The servo's output: a wheel and shaft that carry 0.51 N m at stall, plus a 34 N side pull from the horn. Set z = 0 on top of the lower bearing.

- Bearings: bore 4 at z −2 to 0, bore 5 at z 6 to 8. The shaft must lift out upwards by hand.
- Driving pinion: 10 teeth, module 0.28, shift +0.4, 20° stub, 6.44 mm away, z 1.65 to 4.35; backlash 0.01. Another gear turns just below z 1.65; its wheel, at z 0.1 to 0.55, leaves only 2.54 radius.
- Round the wheel there is a Ø10.6 room. From z 4.35 to 5.85 a passing gear leaves only 2.94 radius.
- Horn: standard 25-tooth, 5 mm spline from z 8.5 to about 12.3, held by an M2.5 × 5 screw. The case opening there is Ø5.3.
- Sensor magnet carrier: Ø2 bore, fitted from below at z −2.1; the magnet starts at z −4.0.

The spline is exposed to outdoor air. No hobs under module 0.3. 5,000 a year.

A joint between wheel and shaft could work loose and would take room, so this is one piece. It is moulded in 8620 powder, the like of 16MnCr5, with its teeth and spline, tapped, case hardened, nickel plated and only then ground on the bearing seats: 0.003 of nickel on finished seats would bring them to 4.001 and 5.001, too big for the bores. Nickel slows rust on the exposed spline, but at 0.003 it is porous, so the spline also needs a film of grease under the horn; the wheel's flanks are 0.003 under size to allow for the nickel. Moulding scatter of 0.3%, or 0.015 on the wheel's radius, can take up 0.011 of backlash, more than the mesh has, so each wheel is rolled on a master and paired with its pinion.

The mate and centres fix 36 teeth. They are 2.55 wide and 10.36 across the tips, 0.12 clear of the room. A ring 1.2 deep is cored from the wheel's underside to keep the moulded section more even.

The journals are 3.995 and 4.995, so the shaft slips out by hand. Between them, collars of 4.8 and 5.5 bear on the inner rings. The upper one clears the passing gear by 0.19, the lower one the wheel beside it by 0.14.

The spline ends at z 12.3, with an M2.5 thread 5.7 deep. Even at its 4.3 root with that hole, stall torque gives only about 37 MPa in shear. A 1.97 stub, 1.6 long, takes the magnet carrier.

CAD program (CadQuery, mm):

```python
"""Output gear. Wheel, journals and spline in one piece. stock: left on the ground seats and their shoulders."""

import math
import cadquery as cq

TOP_H = 7.7
BOSS_H = 0.8
LEAD_IN = 0.3  # on the lower journal and the stub
FINE_LEAD_IN = 0.1  # how far the run-out cone goes below the spline's root
TAP_SINK = 0.1
PRESSURE_ANGLE, ADDENDUM = 20, 0.9  # the addendum in modules
WHEEL_FLANK = 0.7  # how deep the involute runs, in modules: a wheel's tips clear its pinion's root arcs
PLATING = 0.003  # nickel on the output gear, whose flanks are moulded that much under size
OUTPUT_WHEEL = dict(module=0.28, count=36, shift=-0.4, backlash=0.01, flank_depth=WHEEL_FLANK, coat=PLATING)
SHIM_T = 0.2
SHIM_SEAT_H = 0.1
ROOM_H = 6
GEAR_1_Z = SHIM_T - SHIM_SEAT_H
GEAR_1_H = 1.55
GEAR_3_Z = GEAR_1_Z + GEAR_1_H
UPPER_BORE, UPPER_WIDTH = 5, 2  # bearings
LOWER_BORE, LOWER_WIDTH = 4, 2
JOURNAL_PLAY = 0.005  # g4: the output gear lifts out by hand, with its magnet
UPPER_JOURNAL, LOWER_JOURNAL = UPPER_BORE - JOURNAL_PLAY, LOWER_BORE - JOURNAL_PLAY
SPLINE_D, SPLINE_ROOT, SPLINE_TEETH, SPLINE_LAND = 4.9, 4.3, 25, 0.14  # servo spline, 25 teeth on 5 mm
SPLINE_OUT, SPLINE_CHAMFER = 3.8, 0.4
OUTPUT_H = TOP_H + BOSS_H + SPLINE_OUT
OUTPUT_WHEEL_W, LOWER_COLLAR_D, UPPER_COLLAR_D = 2.55, 4.8, 5.5
DISH_D, DISH_H, DISH_R = 7.6, 1.2, 0.5  # cores the wheel from below
JOURNAL_OVER, STUB_D, STUB_L = 0.1, 1.97, 1.6
HORN_D = 2.5
HORN_DRILL, HORN_TAP_DEPTH, HORN_DRILL_DEPTH = 2.05, 5.7, 6.5


def polar(r, angle):
    return r * math.cos(angle), r * math.sin(angle)


def tip_radius(module, count, shift):
    return module * (count / 2 + ADDENDUM + shift)


def tooth_outline(module, count, shift, backlash, flank_depth, coat):
    """A spur gear with one tooth on +x. Each root is one arc, tangent to both its flanks."""
    alpha, pitch_r, step = math.radians(PRESSURE_ANGLE), module * count / 2, 2 * math.pi / count
    base_r = pitch_r * math.cos(alpha)
    thickness = module * (math.pi / 2 + 2 * shift * math.tan(alpha)) - backlash / 2 - 2 * coat / math.cos(alpha)
    base_half = thickness / (2 * pitch_r) + math.tan(alpha) - alpha
    ends = (pitch_r + module * (shift - flank_depth), tip_radius(module, count, shift))
    foot, tip = [math.sqrt(max((r / base_r) ** 2 - 1, 0)) for r in ends]
    arcs = 2 if count < 40 else 1
    rolls = [foot + (tip - foot) * k / (2 * arcs) for k in range(2 * arcs + 1)]
    flank = [(base_r * math.hypot(1, roll), base_half - roll + math.atan(roll)) for roll in rolls]
    foot_r, foot_half = flank[0]
    tip_r = flank[-1][0]
    along, across = polar(foot_r, step / 2 - foot_half)
    slope = step / 2 - base_half + foot
    root_r = along - across * (1 - math.sin(slope)) / math.cos(slope)

    # arc ends and arc middles by turns: up one flank, over the tip, down the other flank, through the root
    tooth = [(r, -half) for r, half in flank] + [(tip_r, 0)] + flank[::-1] + [(root_r, step / 2)]
    points = [polar(r, k * step + angle) for k in range(count) for r, angle in tooth]
    outline = cq.Workplane("XY").moveTo(*points[0])
    for n in range(0, len(points), 2):
        outline = outline.threePointArc(points[n + 1], points[(n + 2) % len(points)])
    return outline.close()


def spline_outline():
    step, tip, root = 2 * math.pi / SPLINE_TEETH, SPLINE_LAND / SPLINE_D, SPLINE_LAND / SPLINE_ROOT
    corners = ((SPLINE_D, -tip), (SPLINE_D, tip), (SPLINE_ROOT, step / 2 - root), (SPLINE_ROOT, step / 2 + root))
    points = [polar(d / 2, k * step + a) for k in range(SPLINE_TEETH) for d, a in corners]
    return cq.Workplane("XY").polyline(points).close()


def half_section(*points):
    """A section to revolve about z, from (radius, z) corners."""
    return cq.Workplane("XZ").polyline(points).close()


def tapped_section(d, depth, drill, drill_depth, z, way):
    """A blind tapped hole with its countersink and the point of a 140 degree drill."""
    point = drill / 2 * math.tan(math.radians(20))
    steps = ((0, 0), (d / 2 + TAP_SINK, 0), (d / 2, TAP_SINK), (d / 2, depth), (drill / 2, depth), (drill / 2, drill_depth), (0, drill_depth + point))
    return half_section(*[(r, z + way * h) for r, h in steps])


def end_chamfer(r, z, size):
    """The section that cuts a 45 degree chamfer round the upper end of teeth."""
    return half_section((r - size, z), (r + size, z), (r + size, z - 2 * size))


def output_dish():
    """The ring that is cored out of the output wheel."""
    return (
        cq.Workplane("XY", origin=(0, 0, GEAR_3_Z))
        .circle(DISH_D / 2)
        .circle(LOWER_COLLAR_D / 2)
        .extrude(DISH_H)
        .faces(">Z")
        .edges()
        .fillet(DISH_R)
    )


stock = 0
tapped = True

stub, lower, upper = STUB_D / 2 + stock, LOWER_JOURNAL / 2 + stock, UPPER_JOURNAL / 2 + stock
neck_z = -LOWER_WIDTH - JOURNAL_OVER
spline_z = ROOM_H + UPPER_WIDTH
run_out = upper - SPLINE_ROOT / 2 + FINE_LEAD_IN  # the spline's grooves end in a cone, which leads the journal into its bearing

spline = (
    spline_outline()
    .extrude(OUTPUT_H - spline_z)
    .translate((0, 0, spline_z))
    .cut(end_chamfer(SPLINE_D / 2, OUTPUT_H, SPLINE_CHAMFER).revolve())
)
shaft = half_section(
    (0, neck_z - STUB_L), (stub - LEAD_IN - stock, neck_z - STUB_L), (stub, neck_z - STUB_L + LEAD_IN + stock), (stub, neck_z),
    (lower - LEAD_IN - stock, neck_z), (lower, neck_z + LEAD_IN + stock), (lower, -stock), (LOWER_COLLAR_D / 2, -stock), (LOWER_COLLAR_D / 2, GEAR_3_Z),
    (UPPER_COLLAR_D / 2, GEAR_3_Z), (UPPER_COLLAR_D / 2, ROOM_H + stock), (upper, ROOM_H + stock), (upper, spline_z),
    (upper - run_out, spline_z + run_out), (0, spline_z + run_out),
).revolve()
wheel = tooth_outline(**OUTPUT_WHEEL).extrude(OUTPUT_WHEEL_W).translate((0, 0, GEAR_3_Z))

gear = spline.union(shaft).union(wheel).cut(output_dish())
if tapped:
    gear = gear.cut(tapped_section(HORN_D, HORN_TAP_DEPTH, HORN_DRILL, HORN_DRILL_DEPTH, OUTPUT_H, -1).revolve())

result = gear
```
